Each gripper of a small robot arm has two of these fingers facing each other, one fixed and one swinging, which makes 400 a year. They must close round whatever beginners offer them, from a card to a 40 mm block, and hold 0.5 kg with about 5 N of pinch at the pads, at an assumed friction of 0.5. The jaw shuts far enough past first contact to push each finger back by 5.4 mm at its pad. Each finger's root sits in a slot 18 mm wide and is held by two M3 screws across the slot, 10 mm apart in a line square to the finger; take that line as datum. The pad should lie 46 to 62 mm out from it, and the slot is closed 3.55 mm behind it.

The numbers ask for about 1 N/mm at the pad, with a face that wraps round the object. I use two thin skins that meet at the tip, joined by 14 slanted ribs. When something presses on the face, the ribs make the tip bend toward it. At the parting the face skin is 2.2 to 2.3 mm, and up to 4.6 mm under the pad, the back 3.2 thinning to 2 mm along the slots, the ribs 1.4 mm; the stiffness is an estimate to be tested.

The material is TPU 95A, which bends that far each time and grips well. One single-cavity mould makes all 400, as both fingers are alike.

The mould shapes the rest. The slots run straight across the finger, so no slides are needed, and the walls have 2° of draft. The parting lies 1 mm off the middle, so the deeper half keeps the finger. The root is solid for the screws, with a 4 mm core hole between them against sinking. The finger narrows from 18 mm at the root to 9 mm at the tip.

The part in CadQuery (millimetres):

```python
"""Finger."""

from math import radians, tan
import cadquery as cq

M3_CLEAR = 3.2
FAR = 150  # a cut that goes right through
FINGER_HEEL, FINGER_TIP, FINGER_SCREWS = -3.4, (62, -10.7), 10
FINGER_BACK = [(0, 12), (28.7, 6.9)]
FINGER_FACE, FINGER_PAD = (-9.3, -10.5), [(46, -10.5), (48, -12.8)]
FINGER_W, FINGER_TIP_W, FINGER_ROOT = 18, 9, 4.8
FINGER_CORE_D = 4  # keeps the root from sinking
FINGER_PARTING, FINGER_DRAFT, PIN_DRAFT = 1, 2, 0.5  # parted off the middle, so that the deeper half keeps it
SKIN_T, BACK_T, RIB_T, RIBS, RIB_R = 2, (3.4, 2.5, 1.9), 1.4, 14, 0.4  # at the parting, where the slope of the face makes its skin 2.2 to 2.3; the draft leaves them 0.7 thinner at the sides
RIB_FIRST, RIB_PITCH, RIB_SPREAD, RIB_LEAN = 7, 2.4, 0.055, (2, 3.5)  # pitch and lean grow toward the tip
FINGER_HOLES = [(0, side * FINGER_SCREWS / 2) for side in (-1, 1)]


def both_sides(half):
    """An outline that is symmetric about its first axis, from the points on one side."""
    return [*half, *((u, -v) for u, v in reversed(half) if v)]


def finger_holes():
    """The two screw holes and the core hole between them, which widen toward the mould's deeper half."""
    holes = cq.Workplane("XY")
    for (x, y), d in [*((hole, M3_CLEAR) for hole in FINGER_HOLES), (((FINGER_HEEL + FINGER_ROOT) / 2, 0), FINGER_CORE_D)]:
        holes = holes.add(
            cq.Solid.makeCone(d / 2 + FINGER_W * tan(radians(PIN_DRAFT)), d / 2, FINGER_W, cq.Vector(x, y, -FINGER_W / 2))
        )
    return holes.combine()


back_points = [cq.Vector(*p) for p in (*FINGER_BACK, FINGER_TIP)]
back_center = cq.Edge.makeThreePointArc(*back_points).arcCenter()
lining = cq.Edge.makeThreePointArc(*[p + (back_center - p).normalized() * t for p, t in zip(back_points, BACK_T)])

# the line of the face, carried on under the pad until it meets the pad's slope to the tip
face_slope = (FINGER_PAD[0][1] - FINGER_FACE[0]) / (FINGER_PAD[0][0] - FINGER_HEEL)
pad_slope = (FINGER_TIP[1] - FINGER_PAD[1][1]) / (FINGER_TIP[0] - FINGER_PAD[1][0])
face_drop = FINGER_FACE[0] + face_slope * (FINGER_TIP[0] - FINGER_HEEL) - FINGER_TIP[1]
face_run = face_drop / (pad_slope - face_slope)
face_end = (FINGER_TIP[0] + face_run, FINGER_TIP[1] + pad_slope * face_run)

section = (
    cq.Sketch()
    .arc(FINGER_BACK[0], FINGER_BACK[1], FINGER_TIP)
    .segment(FINGER_TIP, face_end)
    .segment(face_end, (FINGER_HEEL, FINGER_FACE[0]))
    .segment((FINGER_HEEL, FINGER_FACE[0]), (FINGER_HEEL, FINGER_BACK[0][1] + FINGER_HEEL))
    .segment((FINGER_HEEL, FINGER_BACK[0][1] + FINGER_HEEL), FINGER_BACK[0])
    .assemble()
    .vertices(">Y")
    .fillet(3)
    .reset()
)

# the pad, with its front slope carried up into the body
(pad_x, pad_y), (low_x, low_y) = FINGER_PAD
pad = [(pad_x + 6 * (pad_x - low_x), pad_y + 6 * (pad_y - low_y)), (low_x, low_y), FINGER_TIP]

# the room between the two skins, less the ribs
room = [
    (FINGER_ROOT, FINGER_FACE[0] + SKIN_T),
    (FINGER_TIP[0], FINGER_FACE[1] + SKIN_T),
    (FINGER_TIP[0], FAR),
    (FINGER_ROOT, FAR),
]
slots = (
    cq.Sketch()
    .push([cq.Location(lining.arcCenter())])
    .circle(lining.radius())
    .reset()
    .polygon([*room, room[0]], mode="i")
)
for k in range(RIBS):
    slots = (
        slots.push([(RIB_FIRST + RIB_PITCH * k + RIB_SPREAD * k * k, FINGER_FACE[0] + SKIN_T)])
        .rect(RIB_T, FAR, angle=-RIB_LEAN[0] - RIB_LEAN[1] * k, mode="s")
        .reset()
    )
slots = slots.vertices().fillet(RIB_R).reset()


def finger_half(height):
    """One half of the finger, drafted from the parting upward."""
    parting = cq.Workplane("XY", origin=(0, 0, FINGER_PARTING))
    body = parting.placeSketch(section).extrude(height, taper=FINGER_DRAFT)
    tip = parting.polyline(pad).close().extrude(height, taper=FINGER_DRAFT)
    return body.union(tip).cut(parting.placeSketch(slots).extrude(height, taper=-FINGER_DRAFT))


upper = finger_half(FINGER_W / 2 - FINGER_PARTING)
lower = finger_half(FINGER_W / 2 + FINGER_PARTING).mirror("XY", (0, 0, FINGER_PARTING))

# it narrows toward the tip
narrowing = (
    cq.Workplane("XZ")
    .polyline(both_sides([(FINGER_HEEL, FINGER_W / 2), (FINGER_ROOT, FINGER_W / 2), (FINGER_TIP[0], FINGER_TIP_W / 2)]))
    .close()
    .extrude(FAR, both=True)
)

result = upper.union(lower).cut(finger_holes()).intersect(narrowing)
```
